On a spraying drone, each arm starts as a 36 mm aluminium tube held between two frame plates, and this part is the lower half of the clamp that grips it. Taking the tube's axis as datum, the lower plate's top face is 20 mm below; the plate is 2.5 mm thick and has four 4.5 mm holes, 14 mm to each side along the tube and 23 across it. At the same four places, M4 bolts come down through the upper half and end 7.5 mm below the axis. The arm lifts with up to 120 N, 702 mm outward of the clamp's middle. A mechanic must be able to change an arm from above while this half stays in place on its plate. 6,000 are needed a year.

The section is the same all along the tube, so at 6,000 a year I saw it from a 6063-T6 extrusion, 40 mm long and 56 wide. Only the screw holes are left to drill and tap in a jig.

The moment is 120 N x 0.702 m = 84 N m. Taken by the two bolt rows, 28 mm apart, it pulls with 1.5 kN on each bolt of the outer row, or about 170 MPa in an M4.

Each hole is drilled through and tapped 9 mm deep from both faces. Short screws from below hold the saddle to its plate, and the long bolts from above use the other thread, so an arm comes out without loosening the saddle.

The joint face stops 0.3 mm short of the tube's axis, so that the halves grip before they meet. Solid columns 9 mm wide carry the threads. Between them and the bore, hollows with 1.6 mm walls save weight.

The model, in FreeCAD:

```python
"""Saddle, drawn upside down: the tube's axis is X, and the face that sits on the lower plate is at z = 20."""

import math

import FreeCAD as App
import Part
from FreeCAD import Vector

SPLIT = 0.3  # half the gap between two halves of a clamp
SADDLE_L = 40
SADDLE_W = 56
SADDLE_H = 20
SADDLE_WALL = 1.6
SADDLE_TAP = 9
SADDLE_BOLTS = [(sx * 14, sy * 23) for sx in (1, -1) for sy in (1, -1)]
ROOT_D = 36
VOID_R = 0.6


def pin(x, y, d, z0, z1):
    return Part.makeCylinder(d / 2, abs(z1 - z0), Vector(x, y, min(z0, z1)))


def arc(centre, r, a, b):
    """The shorter arc about centre, from unit direction a to unit direction b."""
    middle = (a + b).normalize()
    return Part.Arc(centre + a * r, centre + middle * r, centre + b * r).toShape()


def prism(edges):
    """Extrude a profile drawn at x = 0 to the saddle's length, centred on x = 0."""
    face = Part.Face(Part.Wire(edges))
    face.translate(Vector(-SADDLE_L / 2, 0, 0))
    return face.extrude(Vector(SADDLE_L, 0, 0))


def saddle_block():
    r = ROOT_D / 2
    w = SADDLE_W / 2
    foot = math.sqrt(r**2 - SPLIT**2)
    outline = Part.makePolygon([
        Vector(0, -foot, SPLIT),
        Vector(0, -w, SPLIT),
        Vector(0, -w, SADDLE_H),
        Vector(0, w, SADDLE_H),
        Vector(0, w, SPLIT),
        Vector(0, foot, SPLIT),
    ])
    root = Part.Arc(Vector(0, foot, SPLIT), Vector(0, 0, r), Vector(0, -foot, SPLIT)).toShape()
    return prism(outline.Edges + [root])


def saddle_void():
    """The void on the +y side, between the tube's wall and the bolts, with rounded corners."""
    r = ROOT_D / 2 + SADDLE_WALL
    # centres of the corner rounds
    y0 = 18 / 2 + VOID_R
    y1 = SADDLE_BOLTS[0][1] - 4 - VOID_R
    top = SADDLE_H - SADDLE_WALL - VOID_R
    inner_low = Vector(0, y0, math.sqrt((r + VOID_R)**2 - y0**2))
    inner_top = Vector(0, y0, top)
    outer_top = Vector(0, y1, top)
    outer_low = Vector(0, y1, math.sqrt((r + VOID_R)**2 - y1**2))

    left, right, up = Vector(0, -1, 0), Vector(0, 1, 0), Vector(0, 0, 1)
    to_inner = Vector(inner_low).normalize()
    to_outer = Vector(outer_low).normalize()
    return prism([
        arc(inner_low, VOID_R, to_inner * -1, left),
        Part.LineSegment(inner_low + left * VOID_R, inner_top + left * VOID_R).toShape(),
        arc(inner_top, VOID_R, left, up),
        Part.LineSegment(inner_top + up * VOID_R, outer_top + up * VOID_R).toShape(),
        arc(outer_top, VOID_R, up, right),
        Part.LineSegment(outer_top + right * VOID_R, outer_low + right * VOID_R).toShape(),
        arc(outer_low, VOID_R, right, to_outer * -1),
        arc(Vector(0, 0, 0), r, to_outer, to_inner),
    ])


SADDLE_THREADS = ((SPLIT, SPLIT + SADDLE_TAP), (SADDLE_H, SADDLE_H - SADDLE_TAP))

void = saddle_void()
saddle = saddle_block().cut(void).cut(void.mirror(Vector(0, 0, 0), Vector(0, 1, 0)))
for x, y in SADDLE_BOLTS:
    saddle = saddle.cut(pin(x, y, 3.3, 0, SADDLE_H))
    for ends in SADDLE_THREADS:
        saddle = saddle.cut(pin(x, y, 4, *ends))

result = saddle.removeSplitter()
Part.show(result)
```
